Three vanes in this vacuum pump's cylinder compress gas to 1.5 bar absolute. In mm from the shaft axis at mid-length: x to the separator, y up, z axial.

- Vanes sweep a bore 130 × 166, centred at x, y −7.04; the 110 rotor turns from x to y.
- The hand-set 0.05 gap at 45° must return after service.
- End plates, about the bore: O-ring 135 × 3, M10 at radius 84 every 90°, 6 mm dowels at 76.5, 135° and 315°.
- Inlet: y 78, O-ring 64 × 2.5, M6 on a 60 square; cells fill until 160°.
- Reed: x 74, fingers at y 22, z ±11, ±33; M5 at y −11, z 0, ±33.
- Separator: x 104, opening 58 × 104, y 7; M8 at y 56, −70, z ±40; below 740 N in lifting.
- Foot: M8 at x −50, y −120.
- Fan air blows axially.
- 1,200 a year.

Sand casting in iron gives the cored inlet, the fins and the flange in one piece. The ends are ground and the bore is honed for the sliding vanes.

The barrel wall is 17 mm. A relief 8 mm deep takes part of it from 90° to 160°, so that each cell stays open to the inlet until it is largest, and 9 mm remains behind.

Four 14 mm discharge holes enter the bore at about 23°, shortly before the 0.05 mm gap, so little compressed gas is left to carry past it.

The M10 holes lie at 84 mm, outside the barrel's 82 mm radius. Lobes and end pads hold them, and the barrel need not grow. The dowel holes are reamed together with the plates once the gap is set.

The separator's face has a groove 1.95 mm deep. It squeezes a 2.5 mm cord by 22% while metal meets metal. Five fins run along the shaft, in line with the air.

The part in FreeCAD (millimetres):

```python
"""Cylinder."""

import math

import FreeCAD as App
import Part
from FreeCAD import Vector


def polar(r, angle, about=(0, 0)):
    return about[0] + r * math.cos(math.radians(angle)), about[1] + r * math.sin(math.radians(angle))


def corners(u, v, about=(0, 0)):
    return [(about[0] + i * u / 2, about[1] + j * v / 2) for i, j in ((1, 1), (-1, 1), (-1, -1), (1, -1))]


M5 = (5, 0.8)
M6 = (6, 1)
M8 = (8, 1.25)
M10 = (10, 1.5)
DRAFT = 1
STOCK = 2
BLEND = 3
AXIS_Z = 140
FOOT_H = 20
BORE = 130
ROTOR_D = 110
STAGE_L = 166
RADIAL_GAP = 0.05
SEAL_ANGLE = 45  # where the rotor all but touches the bore
OIL_ANGLE = SEAL_ANGLE + 180
ECCENTRIC = (BORE - ROTOR_D) / 2 - RADIAL_GAP
CENTRE = polar(ECCENTRIC, OIL_ANGLE)
BARREL_D, LOBE_R, LOBE_CIRCLE, LOBE_TAP = 164, 12, 84, 19
FINS = [(-70, 76), (-50, 95), (-28, -108), (15, -108), (36, -100)]  # place and tip
FIN_T = 5
DOWEL_D = 6
DOWEL_CIRCLE = 76.5
DOWEL_DEPTH = 12
PLATE_SCREWS = [polar(LOBE_CIRCLE, a, CENTRE) for a in range(0, 360, 90)]
DOWELS = [polar(DOWEL_CIRCLE, SEAL_ANGLE + a, CENTRE) for a in (90, 270)]
PAD_Y, PORT_D, PORT_W, PORT_DEPTH, PORT_FROM, PORT_TO = 78, 46, 40, 8, 90, 160  # inlet port
CHEST_X, CHEST_Y, CHEST_H, CHEST_L, CHEST_R, CHEST_WALL = 74, 7, 58, 104, 9, 9  # valve chest
FLANGE_X, FLANGE_T, FLANGE_H, FLANGE_L, FLANGE_LEDGE = 104, 12, 148, 132, 53
FLANGE_SCREWS = corners(80, 126, (0, CENTRE[1]))
NECK_RING, NECK_ISLAND = (110, 2.5), (70, 116, 15)  # the O-ring round the chest, and the land inside its groove
OUTLET_D, OUTLET_Y, OUTLET_DEPTH, OUTLETS = 14, 22, 30, (-33, -11, 11, 33)
REED_Y = -11
REED_SCREWS = (-33, 0, 33)
REAR_FOOT_X, FOOT_D, FOOT_TAP = -50, 30, 22
INLET_W = 78
INLET_TAP = 15
INLET_SCREWS = corners(60, 60)
YZ = App.Rotation(Vector(0, 1, 0), Vector(0, 0, 1), Vector(1, 0, 0), "ZXY")


def hole(d, depth, at, way):
    """A drill that enters at a point and runs along way."""
    return Part.makeCylinder(d / 2, depth, Vector(*at), Vector(*way))


def tapped(thread, depth, at, way):
    core = hole(round(thread[0] - thread[1], 1), depth + 3 * thread[1], at, way)
    return hole(thread[0], depth, at, way).fuse(core)


def groove(ring):
    """Inner and outer radius and depth of the face groove for an O-ring (bore, cord)."""
    return ring[0] / 2, ring[0] / 2 + 1.35 * ring[1], 0.78 * ring[1]


def polygon(points, z):
    points = [Vector(x, y, z) for x, y in points]
    return Part.makePolygon(points + points[:1])


def prism(points, length):
    """A prism along z, centred on z = 0."""
    return Part.Face(polygon(points, -length / 2)).extrude(Vector(0, 0, length))


def rounded(w, h, r, z=0):
    """The outline of a rectangle with round corners."""
    arcs = [Part.makeCircle(r, Vector(x, y, z), Vector(0, 0, 1), a, a + 90)
            for a, (x, y) in zip((0, 90, 180, 270), corners(w - 2 * r, h - 2 * r))]
    sides = [Part.makeLine(a.Vertexes[-1].Point, b.Vertexes[0].Point) for a, b in zip(arcs, arcs[1:] + arcs[:1])]
    return Part.Wire([edge for pair in zip(arcs, sides) for edge in pair])


def pad(plane, at, w, h, r, length, draft=0):
    """A block with round corners that rises from plane."""
    if draft:
        inset = abs(length) * math.tan(math.radians(draft))
        top = rounded(w - 2 * inset, h - 2 * inset, r - inset, length)
        block = Part.makeLoft([rounded(w, h, r), top], True, True)
    else:
        block = Part.Face(rounded(w, h, r)).extrude(Vector(0, 0, length))
    block.translate(Vector(at[0], at[1], 0))
    return block.transformed(plane.toMatrix())


def cylinder_fin(height):
    inset = abs(height) * math.tan(math.radians(1.5))
    root = polygon(corners(FIN_T + 2 * inset, STAGE_L - 1), 0)
    tip = polygon(corners(FIN_T, STAGE_L - 1 - 2 * inset), height)
    fin = Part.makeLoft([root, tip], True, True)
    ends = [e for e in fin.Edges if abs(e.CenterOfMass.z - height) < 0.01 and e.Length < FIN_T + 0.01]
    return fin.makeFillet(10, ends)


def lobe(angle, length):
    """A screw lobe that reaches out from the bore's centre."""
    a, b = Vector(0, -LOBE_R, -length / 2), Vector(LOBE_CIRCLE, -LOBE_R, -length / 2)
    c, d = Vector(LOBE_CIRCLE, LOBE_R, -length / 2), Vector(0, LOBE_R, -length / 2)
    nose = Part.Arc(b, Vector(LOBE_CIRCLE + LOBE_R, 0, -length / 2), c).toShape()
    outline = Part.Wire([Part.makeLine(a, b), nose, Part.makeLine(c, d), Part.makeLine(d, a)])
    solid = Part.Face(outline).extrude(Vector(0, 0, length))
    solid.rotate(Vector(0, 0, 0), Vector(0, 0, 1), angle)
    solid.translate(Vector(*CENTRE, 0))
    return solid


def cylinder_body(stock):
    """The outside as cast, parted level with the bore's centre."""
    part_y = CENTRE[1]
    parting = App.Placement(Vector(0, part_y, 0), App.Rotation(Vector(1, 0, 0), -90))
    length = STAGE_L + 6 * stock
    barrel = Part.makeCylinder(BARREL_D / 2, length, Vector(*CENTRE, -length / 2))
    low, high = (CHEST_Y + s * (CHEST_H / 2 + CHEST_WALL) for s in (-1, 1))
    chest = prism([(0, low), (FLANGE_X - 2, low), (FLANGE_X - 1, part_y), (FLANGE_X - 2, high), (0, high)], length)
    body = barrel.multiFuse([lobe(180, length), lobe(270, length), chest]).removeSplitter()
    body = body.makeFillet(BLEND, [
        e for e in body.Edges
        if abs(e.CenterOfMass.z) < 0.1
        and abs(math.hypot(e.CenterOfMass.x - CENTRE[0], e.CenterOfMass.y - CENTRE[1]) - BARREL_D / 2) < 0.1
    ])

    parts = []
    for x, tip in FINS:
        fin = cylinder_fin(tip - part_y)
        fin.translate(Vector(x, 0, 0))
        parts.append(fin.transformed(parting.toMatrix()))
    parts.append(pad(parting, (0, 0), INLET_W + 6, INLET_W + 6, 12, PAD_Y + stock - part_y, 1.5))
    for way in (1, -1):
        parts.append(pad(parting, (FLANGE_X - FLANGE_T / 2, 0), FLANGE_T + 3.6 * stock, FLANGE_L, 3, way * FLANGE_H / 2, DRAFT))
        parts.append(pad(parting, (CENTRE[0], way * (STAGE_L / 2 - 15 + stock)), 2 * LOBE_R + 4, 36 + 2 * stock, 3, LOBE_CIRCLE + LOBE_R, 1.5))
    foot_l = part_y - (FOOT_H - AXIS_Z - stock)
    foot_r = FOOT_D / 2 + 2
    parts.append(Part.makeCone(foot_r, foot_r - foot_l * math.tan(math.radians(1.5)), foot_l,
                               Vector(REAR_FOOT_X, part_y, 0), Vector(0, -1, 0)))
    return body.multiFuse(parts).removeSplitter()


def inlet_port():
    """The cored passage, and the relief in the bore that keeps a cell open to it until the cell is largest."""
    relief = Part.makeCylinder(BORE / 2 + PORT_DEPTH, PORT_W, Vector(*CENTRE, -PORT_W / 2))
    relief = relief.common(prism([(0, 0), polar(BORE, PORT_FROM), polar(BORE, PORT_TO)], PORT_W))
    return relief.fuse(Part.makeCylinder(PORT_D / 2, PAD_Y + 25, Vector(0, 0, 0), Vector(0, 1, 0)))


def neck_outline(out):
    w, h, r = NECK_ISLAND
    return w + 2 * out, h + 2 * out, r + out


cylinder = cylinder_body(STOCK)
cylinder = cylinder.common(Part.makeBox(400, 400, STAGE_L, Vector(FLANGE_X - 400, -200, -STAGE_L / 2)))
cylinder = cylinder.cut(Part.makeBox(INLET_W + 4, 20, INLET_W + 8, Vector(-INLET_W / 2 - 2, PAD_Y, -INLET_W / 2 - 4)))
cylinder = cylinder.cut(Part.makeBox(40, 20, 40, Vector(REAR_FOOT_X - 20, FOOT_H - AXIS_Z - 20, -20)))
for way in (1, -1):  # seats of the flange screws
    seat_y = CENTRE[1] + way * (FLANGE_LEDGE + 12)
    cylinder = cylinder.cut(Part.makeBox(8, 24, STAGE_L, Vector(FLANGE_X - FLANGE_T - 8, seat_y - 12, -STAGE_L / 2)))
cylinder = cylinder.cut(inlet_port())
cylinder = cylinder.cut(Part.makeCylinder(BORE / 2, STAGE_L, Vector(*CENTRE, -STAGE_L / 2)))

for way in (1, -1):
    end = way * STAGE_L / 2
    for p in PLATE_SCREWS:
        cylinder = cylinder.cut(tapped(M10, LOBE_TAP, (*p, end), (0, 0, -way)))
    for p in DOWELS:
        cylinder = cylinder.cut(hole(DOWEL_D, DOWEL_DEPTH + 1.5, (*p, end), (0, 0, -way)))
        cylinder = cylinder.cut(hole(DOWEL_D - 0.2, DOWEL_DEPTH + 2, (*p, end), (0, 0, -way)))

inner, outer, deep = groove(NECK_RING)
flange_face = App.Placement(Vector(FLANGE_X, 0, 0), YZ)
neck = pad(flange_face, (CHEST_Y, 0), *neck_outline(outer - inner), -deep)
cylinder = cylinder.cut(neck.cut(pad(flange_face, (CHEST_Y, 0), *NECK_ISLAND, -deep)))
chest_floor = App.Placement(Vector(CHEST_X, 0, 0), YZ)
cylinder = cylinder.cut(pad(chest_floor, (CHEST_Y, 0), CHEST_H, CHEST_L, CHEST_R, FLANGE_X - CHEST_X))
for z in OUTLETS:
    cylinder = cylinder.cut(hole(OUTLET_D, OUTLET_DEPTH, (CHEST_X, OUTLET_Y, z), (-1, 0, 0)))
for z in REED_SCREWS:
    cylinder = cylinder.cut(tapped(M5, 9, (CHEST_X, REED_Y, z), (-1, 0, 0)))
for z, y in FLANGE_SCREWS:
    cylinder = cylinder.cut(hole(9, FLANGE_T, (FLANGE_X, y, z), (-1, 0, 0)))
for x, z in INLET_SCREWS:
    cylinder = cylinder.cut(tapped(M6, INLET_TAP, (x, PAD_Y, z), (0, -1, 0)))
cylinder = cylinder.cut(tapped(M8, FOOT_TAP, (REAR_FOOT_X, FOOT_H - AXIS_Z, 0), (0, 1, 0)))

result = cylinder.removeSplitter()
Part.show(result)
```
